Design the housing for one wire terminal; five stand side by side at 5.08 mm, with a cover after the last. Heights are from the board, distances from the screw's axis, front being the wire side.

- Cage: 4.2 wide, 4.4 deep, 3.5 to 10.45 high, rises 3.3. Its apron reaches 3.4 forward and down to 1.2.
- M3 screw: head 4.2 across, 14.8 to 16.5 high, backs out 1.25 and must stay captive. Blade 3.5 mm, 50 N push.
- Bar: leg 1.6 x 0.8, 3.4 behind; ears 4.2 wide from 4.2 to 6.2 high hold the housing down. Its top, 2.3 wide, runs forward 7.7 to 8.5 high and ends in a nose turned up to 9.3 high, 3.3 forward.
- Wire to 2.5 mm², entering 4.3 to 7.7 high.
- Row behind: its wall stands 6 behind, and above 13.5 high leans 16° forward until it is 4.6 behind. It has two ribs, one 5.5 to 6.6 high reaching to 4.5 behind, its tip hooked 0.5 down; one 2.9 x 1.2, centred 4.5 behind and 17.3 high, rising 16° forward.
- Label: two feet with 0.15 barbs on a front face leaning 16°; 2.6 wide, 1.6 deep, 4.3 over their outsides, centred 16.3 high.
- Other wires pass 19.54 up.

125 V between neighbours, V-0, 100,000 a year.

The screw must stay captive under the top, so the clamp goes in from the side. I make the housing a slice with one open side, closed by the wall of the next slice, or on the last one by the cover. It is moulded in V-0 polyamide, drawn along the row, with a slide for the wire entry.

The wall is 0.6 mm, which leaves a pocket 4.48 mm wide for the 4.2 mm cage and keeps it from turning. Above the pocket, a shoulder with a 3.2 mm opening takes the screwdriver's push on the head. The head has room to back out, and a 3.6 mm access hole above keeps it captive.

The wire entry is a funnel, 4.2 mm wide outside and 2.6 at the cage. Six five-sided pegs, 1.6 mm over their corners, crush into 1.4 mm holes in the neighbour, so the row holds together without glue. Grooves in the back slide over the ribs with 0.1 mm of play. The slice is 19.5 mm high, just under the passing wires.

The part in CadQuery (millimetres):

```python
"""Low slice."""

from math import cos, radians, sin, tan
import cadquery as cq

DRAFT = 0.5
PLAY = 0.1  # a side, on mouldings
PITCH = 5.08
ROW_STEP = 10.5
HALF, HEIGHT, SHOULDER, SLOPE = 5.9, 19.5, 13.5, 16
CROWN = HALF - (HEIGHT - SHOULDER) * tan(radians(SLOPE))
SLICE_WALL = 0.6
POCKET = PITCH - SLICE_WALL
ACCESS_D = 3.6  # for a blade 0.6 x 3.5
FUNNEL_W = 4.2
FUNNEL_TOP = 9.9
LOW_SILL = 2.5
PEG_D, PEG_L, PEG_GRIP = 1.4, 1.2, 0.2
MARKER_T = 0.6
MARKER_Z = 16.3
GROOVE_AT, GROOVE_W = 2.15, 1.3
GROOVE_DEPTH, BARB, BARB_W, BARB_DEPTH = 1.7, 0.15, 2.6, 0.95
MOUTH, OPENING = 4.3, 3.4
BAR_T = 0.8
BAR_Z = MOUTH + OPENING
LEG_Y = 3.4
LEG_W = 1.6
EAR_Z, EAR_TOP = 4.2, 6.2
CAGE_W = 4.2
CAGE_D = 4.4
CAGE_T = 0.8
CAGE_R = 0.4
LAP_GAP = 0.05
WINDOW = CAGE_W - 2 * CAGE_T
CAGE_Z, ROOF_Z = MOUTH - CAGE_T, BAR_Z + BAR_T + 3 * PLAY
CAGE_TOP = ROOF_Z + 2 * CAGE_T + LAP_GAP
STROKE = OPENING - PLAY  # until the bar's edges meet the cage's bends
APRON_Y, APRON_Z = CAGE_D / 2 + CAGE_R + CAGE_T, MOUTH - STROKE + 2 * PLAY
THROAT_Y, POCKET_TOP = APRON_Y + 0.15, CAGE_TOP + STROKE + 2 * PLAY
THREAD = 3
SHANK_L = 6.3
PILOT_L = 0.7
HEAD_D = 4.2
HEAD_H = 1.7
HEAD_Z = BAR_Z + BAR_T + SHANK_L
RUN_OUT = CAGE_TOP - (BAR_Z + BAR_T + PILOT_L)  # backed out so far, the screw leaves its thread and turns idle on its pilot
OPEN_SIDE = cq.Plane(origin=(POCKET / 2, 0, 0), xDir=(0, -1, 0), normal=(-1, 0, 0))
BACK_X = POCKET / 2 - PITCH
SPREAD = PITCH * tan(radians(DRAFT))  # growth of the outer recesses from the open side to the back
SEAT = HALF - (MARKER_Z - SHOULDER) * tan(radians(SLOPE))
ALONG, ACROSS = cos(radians(SLOPE)), sin(radians(SLOPE))


def both_sides(*points):
    return [*points, *[(-u, v) for u, v in reversed(points)]]


def drafted_box(u0, u1, v0, v1, depth):
    """A recess from the open side, narrowing with its depth."""
    return (
        cq.Workplane(OPEN_SIDE)
        .moveTo((u0 + u1) / 2, (v0 + v1) / 2)
        .rect(u1 - u0, v1 - v0)
        .extrude(depth, taper=DRAFT)
    )


def slice_blank():
    """A housing slice's outside, about the axis of its screw."""
    outline = [(-HALF, 0), (HALF, 0), (HALF, SHOULDER), (CROWN, HEIGHT), (-CROWN, HEIGHT), (-HALF, SHOULDER)]
    section = cq.Sketch().polygon([*outline, outline[0]]).vertices(">Y").fillet(0.3).reset()
    blank = cq.Workplane(OPEN_SIDE).placeSketch(section).extrude(PITCH, taper=DRAFT)

    # the gap between the two stand-off feet
    back = cq.Workplane("YZ", origin=(BACK_X, 0, 0))
    blank = blank.cut(back.moveTo(-0.4, 0).rect(8 + 2 * SPREAD, 1 + 2 * SPREAD).extrude(PITCH, taper=DRAFT))

    # room for the two ribs of the row behind, which carry this row; the lower one is hooked
    grow = PLAY + SPREAD
    stem = cq.Sketch().rect(3 + 2 * grow, 1.1 + 2 * grow).vertices("<X and >Y").fillet(0.5 + grow).reset()
    blank = blank.cut(
        cq.Workplane("YZ", origin=(BACK_X, ROW_STEP - 4.5, 6.05)).placeSketch(stem).extrude(PITCH, taper=DRAFT)
    )
    hook = [(ROW_STEP - 6, 5), (ROW_STEP - 5.4, 5), (ROW_STEP - 5.08, 5.8), (ROW_STEP - 6, 5.8)]
    blank = blank.cut(
        cq.Workplane("YZ", origin=(BACK_X, 0, 0))
        .polyline(hook)
        .close()
        .offset2D(grow, "intersection")
        .extrude(PITCH, taper=DRAFT)
    )
    blank = blank.cut(
        cq.Workplane("YZ", origin=(BACK_X, 0, 0))
        .moveTo(ROW_STEP - 6, 17.3)
        .slot2D(2.9 + 2 * grow, 1.2 + 2 * grow, -SLOPE)
        .extrude(PITCH, taper=DRAFT)
    )

    # the marker's two grooves
    seat = cq.Plane(origin=(BACK_X, -SEAT, MARKER_Z), xDir=(0, ACROSS, ALONG), normal=(1, 0, 0))
    return blank.cut(
        cq.Workplane(seat)
        .pushPoints(both_sides((GROOVE_AT - GROOVE_W / 2, 0)))
        .rect(GROOVE_W + 2 * SPREAD, 1 + 2 * SPREAD)
        .extrude(PITCH, taper=DRAFT)
    )


def clamp_room():
    """The cage pocket, and behind it the seat of the bar's ears"""
    side, back, bar_top = CAGE_D / 2 + PLAY, LEG_Y + BAR_T / 2 + PLAY, BAR_Z + BAR_T + 2 * PLAY
    room = drafted_box(-side, side, CAGE_Z, POCKET_TOP, POCKET)
    room = room.union(drafted_box(-back, 0, EAR_Z, bar_top, POCKET))
    # shaft for the cage's apron and the bar's nose
    low = APRON_Z - PLAY
    return room.union(drafted_box(CAGE_D / 2, THROAT_Y, low, low + 8.4, (POCKET + WINDOW) / 2 + 2 * PLAY))


def funnel(sill):
    """The wire entry narrows to the cage's window; its roof stays above the bar's underside."""
    wires = []
    for y, x, width, low, high in (
        (THROAT_Y - PLAY, 0, WINDOW, MOUTH, BAR_Z + 0.4),
        (HALF, -SLICE_WALL / 2, FUNNEL_W, sill, FUNNEL_TOP),
    ):
        wires.append(
            cq.Workplane("XZ", origin=(0, -y, 0)).moveTo(x, (low + high) / 2).rect(width, high - low).val()
        )
    return cq.Workplane(obj=cq.Solid.makeLoft(wires, True))


head_room = HEAD_Z + HEAD_H + RUN_OUT + 2 * PLAY
inner, catch = GROOVE_AT - MARKER_T - 2 * BARB, GROOVE_AT + BARB + PLAY

housing = slice_blank().cut(clamp_room()).cut(funnel(LOW_SILL))

# undercuts for the marker's barbs, which end short of the peg holes
marker_seat = cq.Plane(origin=(POCKET / 2, -SEAT, MARKER_Z), xDir=(0, -ACROSS, -ALONG), normal=(-1, 0, 0))
undercut_l = (POCKET + BARB_W) / 2 + PLAY
barb_top = -BARB_DEPTH - BARB - PLAY
barb_in = GROOVE_AT - MARKER_T
barb_room = [
    (barb_in, -GROOVE_DEPTH),
    (catch, -GROOVE_DEPTH),
    (catch, barb_top),
    (barb_in, barb_top + catch - barb_in),
]
for s in (-1, 1):
    entry = (
        cq.Workplane(marker_seat)
        .moveTo(s * (inner + GROOVE_AT) / 2, -GROOVE_DEPTH / 2)
        .rect(GROOVE_AT - inner, GROOVE_DEPTH)
        .extrude(undercut_l, taper=DRAFT)
    )
    barb = (
        cq.Workplane(marker_seat)
        .polyline([(s * u, v) for u, v in barb_room[::s]])
        .close()
        .extrude(undercut_l, taper=DRAFT)
    )
    housing = housing.cut(entry.union(barb))

# coring
for u, v, width in ((4.1, 12.4, 1.8), (-4.1, 12.4, 1.8), (-0.3, 2, 3.2)):
    core = cq.Sketch().push([(u, v)]).rect(width, 1.3).reset().vertices().fillet(0.5).reset()
    housing = housing.cut(cq.Workplane(OPEN_SIDE).placeSketch(core).extrude(POCKET, taper=DRAFT))

# slot for the bar's leg, open at the foot
leg_half = BAR_T / 2 + PLAY
housing = housing.cut(
    drafted_box(-LEG_Y - leg_half, -LEG_Y + leg_half, -1, EAR_TOP, (POCKET + LEG_W) / 2 + PLAY)
)

# a shoulder under the head takes the screwdriver's push, and the narrow access keeps the screw captive
for d, low, high in (
    (THREAD + 2 * PLAY, CAGE_TOP, HEAD_Z),
    (HEAD_D + 2 * PLAY, HEAD_Z, head_room),
    (ACCESS_D, head_room, HEIGHT),
):
    housing = housing.cut(
        cq.Workplane("XY", origin=(POCKET / 2, 0, low)).slot2D(POCKET + d, d).extrude(high - low)
    )

peg_places = both_sides((3.35, 15.6), (4.7, 10.5), (4.7, 1.8))
housing = housing.cut(
    cq.Workplane("YZ", origin=(BACK_X, 0, 0))
    .pushPoints(peg_places)
    .circle(PEG_D / 2)
    .extrude(PEG_L + 2 * PLAY)
)

# pegs whose five edges crush in the next slice's holes
peg_side = cq.Plane(origin=(POCKET / 2, 0, 0), xDir=(0, 0, 1), normal=(1, 0, 0))
housing = housing.union(
    cq.Workplane(peg_side)
    .pushPoints([(v, u) for u, v in peg_places])
    .polygon(5, PEG_D + PEG_GRIP)
    .extrude(PEG_L)
)
housing = housing.faces(">X").edges().chamfer(0.15)

# other wires pass over this row's accesses
housing = (
    housing.faces(">Z")
    .edges(
        cq.selectors.BoxSelector(
            (-POCKET / 2, -HEAD_D / 2, HEIGHT - 1), (POCKET / 2, HEAD_D / 2, HEIGHT + 1)
        )
    )
    .fillet(0.3)
)

result = housing
```
